Under the sloping hood of a patrol robot, something must carry the hood, the front edge of the cover behind it and a loudspeaker. It stands on two steel cross tubes of the welded frame, 28.6 mm wide, centred at y -256 and y -140 (y rearward from the middle axle). Above the tubes' tops, the hood's underside rises rearward at 22.5° and reaches 125.5 mm at y -131, where the cover's level underside begins. M5 screws come from above at x ±93: y -268, -215 and -178 for the hood, y -118 for the cover. Behind them stands a mast, whose sponge seal begins at y -106. Nobody can reach their far side. The loudspeaker hangs below the slope at y -236, with a 54 mm cone and two M4 fixings 80 mm apart. Sensor cables drop through near y -176; those that cross from side to side run lower, under the tubes. A person may press on the hood with 150 N. We need 60 a year.

One folded sheet can follow both undersides and reach down to the tubes. It is 3 mm S235, laser-cut and bent, because it is welded to a steel frame and 60 a year justify no tool.

The top slopes at 22.5° and ends in a level tab that reaches y -107, 11 mm past the cover's screws. Two webs, 214 mm apart over their outer faces, stand on both cross tubes and carry a hand's push straight down.

Eight 6.4 mm holes take M5 clinch nuts, since no spanner reaches below. They are drilled, as are the two 4 mm holes for the loudspeaker's studs. The cone gets a 56 mm opening. Behind it a 130 x 36 mm window passes the sensor cables. No cable needs the 66 x 48 mm window in each web; it saves about 70 g and leaves a way for a later one.

The model, in FreeCAD:

```python
"""Hood bridge. Stands on two cross tubes; carries the hood, the front of the top cover and the speaker.
z counts from the floor; the tubes' tops lie at z 708."""

import math
import FreeCAD as App
import Part
from FreeCAD import Vector

SKIN = 1.52
T3 = 3.04
CLINCH_HOLE = {4: 5.4, 5: 6.4, 6: 8.7}
SIDES = (-1, 1)
FRAME_TOP = 708
TOP_Z = 835
CREASE_Y = -131
HOOD_SLOPE = 22.5
HOOD_SCREW_X, HOOD_SCREW_Y, BRIDGE_X, SPEAKER_Y, SPEAKER_D = 93, (-268, -215, -178), 107, -236, 56
COVER_SCREW_Y = -118


def tan(degrees):
    return math.tan(math.radians(degrees))


def pos(x, y, z=0):
    return App.Placement(Vector(x, y, z), App.Rotation())


def polygon(points):
    return Part.Face(Part.makePolygon([*points, points[0]]))


def left(shape):
    return shape.mirror(Vector(0, 0, 0), Vector(1, 0, 0))


def drill(d, places, depth, above=0.0):
    """Holes that run from each place down its -z."""
    hole = Part.makeCylinder(d / 2, depth + above, Vector(0, 0, -depth))
    return [hole.transformed(p.toMatrix()) for p in places]


def window(place, w, h, r, depth=4.0):
    """An oblong opening through a sheet whose face lies at the place."""
    block = Part.makeBox(w, h, 2 * depth, Vector(-w / 2, -h / 2, -depth))
    block = block.makeFillet(r, [e for e in block.Edges if e.BoundBox.ZLength > depth])
    return block.transformed(place.toMatrix())


def hood_z(y, sink=0.0):
    return TOP_Z + (y - CREASE_Y) * tan(HOOD_SLOPE) - sink / math.cos(math.radians(HOOD_SLOPE))


def on_hood(x, y, sink=0.0):
    return App.Placement(Vector(x, y, hood_z(y, sink)), App.Rotation(Vector(1, 0, 0), HOOD_SLOPE))


hood_screws = [on_hood(s * HOOD_SCREW_X, y) for s in SIDES for y in HOOD_SCREW_Y]
speaker_place = on_hood(0, SPEAKER_Y) * pos(0, 0, -SKIN - T3)
cover_screws = [pos(s * HOOD_SCREW_X, COVER_SCREW_Y, TOP_Z) for s in SIDES]
speaker_holes = [speaker_place * pos(s * 40, 0) for s in SIDES]

front, crease_y = HOOD_SCREW_Y[0] - 10, CREASE_Y + SKIN * tan(HOOD_SLOPE / 2)
web_back = CREASE_Y - 12
bend_r = 2 * T3  # outer radius; the inner one is T3
cos_slope = math.cos(math.radians(HOOD_SLOPE))

# Sloped plate and its bends, drawn flat: y runs up the slope from the front edge, z = 0 is the outer face
crease_back = bend_r * tan(HOOD_SLOPE / 2)
web_length = (web_back - front) / cos_slope
plate_length = (crease_y - front) / cos_slope - crease_back
plate_x = BRIDGE_X - bend_r
neck_x = plate_x - T3  # what runs on in line with a bend stays clear of it
plate = polygon([
    Vector(-plate_x, 0, 0),
    Vector(plate_x, 0, 0),
    Vector(plate_x, web_length, 0),
    Vector(neck_x, web_length, 0),
    Vector(neck_x, plate_length, 0),
    Vector(-neck_x, plate_length, 0),
    Vector(-neck_x, web_length, 0),
    Vector(-plate_x, web_length, 0),
]).extrude(Vector(0, 0, -T3))

bend_length = web_length - bend_r * tan(HOOD_SLOPE)
web_bend = polygon([
    Vector(plate_x, 0, 0),
    Vector(plate_x, bend_length, 0),
    Vector(plate_x, bend_length, -T3),
    Vector(plate_x, 0, -T3),
]).revolve(Vector(plate_x, 0, -bend_r), Vector(0, 1, 0), 90)

tab_bend = polygon([
    Vector(-neck_x, plate_length, 0),
    Vector(neck_x, plate_length, 0),
    Vector(neck_x, plate_length, -T3),
    Vector(-neck_x, plate_length, -T3),
]).revolve(Vector(0, plate_length, -bend_r), Vector(-1, 0, 0), HOOD_SLOPE)

slope = on_hood(0, front, SKIN).toMatrix()
sloped = [s.transformed(slope) for s in (plate, web_bend, left(web_bend), tab_bend)]

# Web: its front edge leans from the plate's front corner to 10 behind it at the tube
web_sink = SKIN + bend_r
lean = bend_r / cos_slope / (hood_z(front, SKIN) - FRAME_TOP + 10 * tan(HOOD_SLOPE))
web_front = front + 10 * lean
web = polygon([
    Vector(BRIDGE_X, web_front, hood_z(web_front, web_sink)),
    Vector(BRIDGE_X, web_back, hood_z(web_back, web_sink)),
    Vector(BRIDGE_X, web_back, FRAME_TOP),
    Vector(BRIDGE_X, front + 10, FRAME_TOP),
]).extrude(Vector(-T3, 0, 0))

tab_y = crease_y + crease_back
tab = Part.makeBox(2 * BRIDGE_X, COVER_SCREW_Y + 11 - tab_y, T3, Vector(-BRIDGE_X, tab_y, TOP_Z - SKIN - T3))

bridge = sloped[0].multiFuse([*sloped[1:], web, left(web), tab]).removeSplitter()

cuts = drill(CLINCH_HOLE[5], hood_screws + cover_screws, 6)
cuts += drill(SPEAKER_D, [speaker_place], 2, above=5)
cuts += drill(4, speaker_holes, 2, above=5)
cuts.append(window(on_hood(0, -178), 130, 36, 8, 6))
sideways = App.Rotation(Vector(1, 1, 1), 120)  # width along y, height along z
for s in SIDES:
    cuts.append(window(App.Placement(Vector(s * BRIDGE_X, -195, 752), sideways), 66, 48, 12, 5))

result = bridge.cut(cuts)
Part.show(result)
```
